- Body of a tilting camera head. It holds the camera, carries the tilt axis and sheds about 4.3 W.
- Datum: middle of the tilt axis, x right, y forward, z up.
- Right: tilt motor, face at x = 41, three M2.5 threads on a 19 mm circle. Left: stub shaft, flange face at x = −41, three 2.9 mm holes on a 27 mm circle. Both are hollow, 6 mm, for leads. The yoke's arms stand at x = ±43.
- Camera block: 44 wide, 54 high, y = −27 to 29, two M3 threads in its top, 32 mm apart fore and aft.
- Inertial unit: 22 × 36 × 12 mm, two M3 threads in its base, 22 mm apart.
- Lids front and rear, 3.4 mm holes at x = ±33.5, z = 35 and −63.
- The yoke's bridge is at z = 58. The head tilts from 30° up to 90° down. Other equipment stands 96 mm from the vertical axis about which the head also turns.
- Load: 0.15 N m, 3 g landings. Rain.
- 100 a year.

Every feature that runs fore and aft can come from one profile: fins, thick flanks and screw ports. So I saw 60 mm lengths from an extrusion in 6063. A year takes only about 6 m of it, but each case then needs just drilling and tapping.

- The section is 82 × 110 mm. The flanks are 4 mm thick, because the tilt axis bolts to them. Top and bottom are 2 mm.
- Nine grooves in each flank, 2.5 mm deep, add cooling surface. They stop below the tilt axis, where the full wall is needed.
- Four ports inside the corners are tapped M3 for the lids, 8 mm deep. They are solid in the profile, because a closed 2.5 mm hole all along is too fine for a core in a die of this size. Each case is drilled 2.5 mm, 10 mm deep, at both ends of each port.
- The motor's screws sit inside the right wall. A driver reaches them through three 5 mm holes in the left one, which the stub's flange then covers.
- The camera block hangs from the top wall and the inertial unit stands on the floor, each on two screws from outside.
- Left bare, the case would let rain in by the two holes in the top wall, by the two in the floor, which stands upright when the head looks straight down, and by those behind the motor and the stub's flange. So the faces of motor and stub are bedded in silicone sealant, and so are the heads of all ten screws: two in the top, two in the floor, three each for motor and stub. The hollow shafts would still lead water in, so the leads are sealed in their holes too, from inside, where they turn with the case.

The case is painted after tumbling.

The model, in build123d:

```python
"""Camera case."""

import math
from functools import cache
from build123d import *

CLEAR = {2.2: 2.6, 2.5: 2.9, 2.9: 3.4, 3: 3.4, 4: 4.5}  # clearance hole for each screw
PITCH = {2.5: 0.45, 3: 0.5, 4: 0.7, 5: 0.8}
GM_BELL_SCREWS = [(9.5, a) for a in (90, 210, 330)]
CAMERA_W = 82
CAMERA_Z = (-69, 41)
CAMERA_L = 60
CAMERA_WALL = 2
CAMERA_R = 5
SIDE_FINS, FIN_PITCH, FIN_DEPTH, SIDE_WALL = 9, 5, 2.5, 4
CAMERA_PORTS = [(x, z) for x in (33.5, -33.5) for z in (35, -63)]
LID_THREAD = 8
LID_DRILL = 10  # the drilled hole runs on under the thread
DRIVER_HOLE_D = 5
LINER_HOLE_D = 6.5
ZOOM_SCREWS = (-16, 16)
IMU_SCREWS = (-11, 11)
STUB_SCREWS = [(13.5, a) for a in (30, 150, 270)]
BASE = (Align.CENTER, Align.CENTER, Align.MIN)
RIGHT = (1, 0, 0)
LEFT = (-1, 0, 0)
FORE = (0, 1, 0)
AFT = (0, -1, 0)
CUT = Mode.SUBTRACT


def facing(at, way):
    return Plane(origin=at, z_dir=way).location


def polar(spots):
    return [(r * math.cos(math.radians(a)), r * math.sin(math.radians(a))) for r, a in spots]


def rod(d, at, way, length, mode=Mode.ADD):
    with Locations(facing(at, way)):
        Cylinder(d / 2, length, align=BASE, mode=mode)


def bore(d, at, way, depth, lead_in=0.0):
    rod(d, at, way, depth, CUT)
    if lead_in:
        with Locations(facing(at, way)):
            Cone(d / 2 + lead_in, d / 2, lead_in, align=BASE, mode=CUT)


def rounded(plane, width, height, radius, at=(0, 0)):
    with BuildSketch(plane) as sketch:
        with Locations(at):
            RectangleRounded(width, height, radius)
    return sketch.sketch


def camera_outline(plane, inset=0.0):
    bottom, top = CAMERA_Z
    return rounded(plane, CAMERA_W - 2 * inset, top - bottom, CAMERA_R - inset / 3, (0, (bottom + top) / 2))


@cache
def camera_section():
    """The extruded profile: finned flanks, thick cheeks for the tilt axis, four screw ports."""
    bottom, top = CAMERA_Z
    with BuildSketch() as section:
        add(camera_outline(Plane.XY))
        with Locations((0, (bottom + top) / 2)):
            RectangleRounded(CAMERA_W - 2 * SIDE_WALL, top - bottom - 2 * CAMERA_WALL, 3, mode=CUT)
        with Locations(*CAMERA_PORTS):
            RectangleRounded(8, 9, 2)  # solid: each case is drilled from both ends
        with Locations(*[(s * CAMERA_W / 2, bottom + 7 + i * FIN_PITCH) for s in (1, -1) for i in range(SIDE_FINS)]):
            RectangleRounded(2 * FIN_DEPTH, FIN_PITCH / 2, 1, mode=CUT)
    return section.sketch


@cache
def make_camera_case():
    """Along z as extruded: +z looks aft, y is up. Silicone sealant closes every hole through the walls."""
    half = CAMERA_W / 2
    with BuildPart() as part:
        extrude(camera_section(), CAMERA_L / 2, both=True)
        for spot in CAMERA_PORTS:
            for s in (1, -1):
                bore(3, (*spot, s * CAMERA_L / 2), (0, 0, -s), LID_THREAD)
                bore(3 - PITCH[3], (*spot, s * CAMERA_L / 2), (0, 0, -s), LID_DRILL)
        for u, v in polar(GM_BELL_SCREWS):
            bore(CLEAR[2.5], (half, v, u), LEFT, SIDE_WALL)
            bore(DRIVER_HOLE_D, (-half, v, u), RIGHT, SIDE_WALL)  # the driver reaches the motor's screws through these
        for u, v in polar(STUB_SCREWS):
            bore(2.5, (-half, v, u), RIGHT, SIDE_WALL)
        bore(LINER_HOLE_D, (-half, 0, 0), RIGHT, CAMERA_W)
        for z in IMU_SCREWS:
            bore(CLEAR[3], (0, CAMERA_Z[0], z), FORE, CAMERA_WALL)
        for z in ZOOM_SCREWS:
            bore(CLEAR[3], (0, CAMERA_Z[1], z), AFT, CAMERA_WALL)
    return part.part


result = make_camera_case()
```
